Between the hub of a robot's drive reducer and its polyurethane tread sits a rigid wheel body, 120 of them a year. The tread is 160 mm in diameter and 50 mm wide, and is moulded and bonded onto the body. The hub offers a pilot of 99.96 mm diameter and 48 mm length, and at its root a flat flange of 130 mm diameter with eight M6 threads on a 118 mm circle, which go right through its 6.5 mm and have 1 mm free behind them. The wheel must come off outward with the reducer in place. It carries up to 3.2 kN, as a load comes in over the robot's side, and passes up to 144 N m, on wet-mopped floors with 5 mm steps.

Tread and hub pilot must run true to each other, so this is a turned part, in C45 from hollow bar. The bore is 100 mm and slides over the pilot with 0.04 mm of play; 1 mm chamfers at both ends lead it on.

A rim of 144 mm leaves the polyurethane 8 mm thick, enough to cushion a 5 mm step without much heat or squash. The full 50 mm width backs the tread everywhere.

Eight holes of 6.6 mm lie on the 118 mm circle. Their counterbores, 11 mm wide and 6.5 mm deep, sink the heads below the outer face and let a stock M6 x 50 screw use just the 6.5 mm of thread. 7.5 mm of steel remains outside them. At 144 N m the screws' circle sees 2.4 kN, which their clamping carries by friction. The steel is blacked, with the rim masked for the bond. Blacking alone does not keep rust off under a wet mop, so after moulding the open faces get a film of wax, renewed at each service, and the bore a smear of grease, so that the wheel still slides off its pilot.

The part in build123d (millimetres):

```python
"""Wheel ring."""

from build123d import *

CLEAR = {3: 3.4, 4: 4.5, 5: 5.5, 6: 6.6, 8: 9, 10: 11}  # clearance holes, ISO 273
WHEEL_W = 50
RING_OD, RING_ID, RING_PCD, RING_SCREWS, RING_SINK = 144, 100, 118, 8, (11, 6.5)
RING_CHAMFER = 1
LOW = (Align.CENTER, Align.CENTER, Align.MIN)

with BuildPart() as ring:
    Cylinder(RING_OD / 2, WHEEL_W, align=LOW)
    Hole(RING_ID / 2)
    chamfer(ring.edges().filter_by(GeomType.CIRCLE).filter_by(lambda e: e.radius < RING_PCD / 2), RING_CHAMFER)
    with Locations((0, 0, WHEEL_W)), PolarLocations(RING_PCD / 2, RING_SCREWS):
        CounterBoreHole(CLEAR[6] / 2, RING_SINK[0] / 2, RING_SINK[1])

result = ring.part
```
